The left side of a quadcopter's electronics needs a cover against fingers and grass, 10,000 a year. From the aircraft's centre, with x to the left, two posts stand at (9.24, ±35.55) between a deck and a top plate 35 mm apart. They are 5 mm thick from 6 to 29 mm above the deck and 6 mm beyond. The circuit boards reach out to x 22 and float slightly. Motor leads come in beneath the cover near both posts, up to 5.6 mm above the deck. It is fitted from the side by hand, before the top plate goes on, and must leave the front and rear open to cooling air.

With two posts to hold, the cover can snap on without screws. Nylon (PA6) bends and springs back, and moulding forms wall and clips in one shot.

A side wall 2 mm thick and 30 mm high stands at x 25, which leaves 1 mm beside the boards. Lower wings lead from it to the posts. They are 21 mm high, so they fit within the posts' 23 mm waist and start 6 mm above the deck, over the motor leads.

Each wing ends in a clip with a 4.8 mm bore, for a light grip on the 5 mm waist. Its mouth is 4.3 mm, so it spreads 0.7 mm on the way in. The clip's ends slope toward the lips, and the posts' shoulders steer them into place.

The mould parts at mid-height, where a small bead hides the line. Both halves have 0.6 degrees of draft.

The part in CadQuery (millimetres):

```python
"""Left shroud. x and y are from the aircraft's centre; z 0 is the parting line, 16.5 mm above the deck."""

import math
import cadquery as cq

MOTOR_X, MOTOR_Y = 162.5, 138.5
ARM_ANGLE = 36
ROOT_POST_HOLE = (-184.5, 6.8)


def on_arm(x, y, sx=1, sy=1):
    """Where a point of an arm lies in the aircraft's plan."""
    c, s = math.cos(math.radians(ARM_ANGLE)), math.sin(math.radians(ARM_ANGLE))
    return sx * (MOTOR_X + x * c - y * s), sy * (MOTOR_Y + x * s + y * c)


POST_D = 6
POST_WAIST = 5
MID_POST = on_arm(*ROOT_POST_HOLE)
SHROUD_X = 25
SHROUD_HALF_L = 22.5
SHROUD_HALF_H = 15
WING_HALF_H = 10.5
SHROUD_WALL = 2
SHROUD_DRAFT = 0.6
WALL_HALF_L, KNEE_R, WING_BLEND_R, BEAD_OUT, BEAD_HALF_H = 21.5, 4, 1.8, 0.3, 0.35
CLIP_WALL, CLIP_MOUTH, CLIP_GRIP, CLIP_ROOT_R = 1, 4.3, 0.2, 0.8
CLIP_LEAD = 2.5  # the clips' ends slope toward their lips, so the posts' shoulders steer them into the waist


def outline(corners, plane="XY"):
    """A closed outline with straight sides and an arc at each corner."""
    path = cq.Workplane(plane)
    for i, (x, y, radius) in enumerate(corners):
        before, after = corners[i - 1], corners[(i + 1) % len(corners)]
        at = cq.Vector(x, y)
        back, on = (cq.Vector(*before[:2]) - at).normalized(), (cq.Vector(*after[:2]) - at).normalized()
        half = back.getAngle(on) / 2
        start, end = at + back * (radius / math.tan(half)), at + on * (radius / math.tan(half))
        path = path.lineTo(start.x, start.y) if i else path.moveTo(start.x, start.y)
        if radius:
            middle = at + (back + on).normalized() * (radius / math.sin(half) - radius)
            path = path.threePointArc((middle.x, middle.y), (end.x, end.y))
    return path.close()


def shroud_plan(out=0.0):
    """Side wall and wings seen from above; out moves their outer face."""
    knee, clip = cq.Vector(SHROUD_X + out, SHROUD_HALF_L + out / 2), cq.Vector(*MID_POST)
    end = clip + cq.Vector(POST_WAIST / 2 + CLIP_WALL * 0.6 - out * 2, SHROUD_WALL * 0.45 + out * 3.4)
    inner_knee = cq.Vector(SHROUD_X - SHROUD_WALL, SHROUD_HALF_L - SHROUD_WALL * 0.4)
    inner_end = clip + cq.Vector(POST_WAIST / 2, -SHROUD_WALL * 0.65)
    half = [(p.x, p.y, r) for p, r in [(knee, KNEE_R + out), (end, 0), (inner_end, 0), (inner_knee, KNEE_R - SHROUD_WALL)]]
    return outline(half + [(x, -y, r) for x, y, r in half[::-1]])


def at_clips(dx=0.0):
    """A workplane with a point at each clip, moved by dx."""
    return cq.Workplane("XY").pushPoints([(x + dx, y) for x, y in clips])


clips, clip_r = [MID_POST, (MID_POST[0], -MID_POST[1])], POST_WAIST / 2 + CLIP_WALL
wings = (
    shroud_plan()
    .extrude(SHROUD_HALF_H)
    .union(at_clips().circle(clip_r).extrude(SHROUD_HALF_H))
    .edges("|Z")
    .filter(lambda e: math.dist((e.Center().x, abs(e.Center().y)), MID_POST) < clip_r + 0.01)
    .fillet(CLIP_ROOT_R)
    .cut(at_clips().circle((POST_WAIST - CLIP_GRIP) / 2).extrude(SHROUD_HALF_H))
    .cut(at_clips(-POST_D / 2).rect(POST_D, CLIP_MOUTH).extrude(SHROUD_HALF_H))
    .cut(at_clips(-POST_WAIST / 2 - POST_D / 2).rect(POST_D, 2 * POST_D).extrude(SHROUD_HALF_H))
)
above, lips = SHROUD_HALF_H + 1, MID_POST[0] - POST_WAIST / 2

# the wings' plan, drawn up with draft from the parting line
shroud = wings.faces("<Z").wires().toPending().extrude(SHROUD_HALF_H, combine=False, taper=SHROUD_DRAFT)
for way in (1, -1):  # the wings are lower than the wall, and blend into its ends
    step = [(WALL_HALF_L - 0.3, above, 0), (WALL_HALF_L, WING_HALF_H, WING_BLEND_R), (2 * MID_POST[1], WING_HALF_H, 0), (2 * MID_POST[1], above, 0)]
    shroud = shroud.cut(outline([(way * y, z, r) for y, z, r in step], "YZ").extrude(2 * SHROUD_X))
slope = [(lips - 1, WING_HALF_H - CLIP_LEAD), (lips + POST_WAIST + 1, WING_HALF_H), (lips + POST_WAIST + 1, above), (lips - 1, above)]
shroud = (
    shroud.cut(cq.Workplane("XZ").polyline(slope).close().extrude(2 * MID_POST[1], both=True))
    .union(shroud_plan(BEAD_OUT).extrude(BEAD_HALF_H))
    .mirror("XY", union=True)
)

result = shroud
```
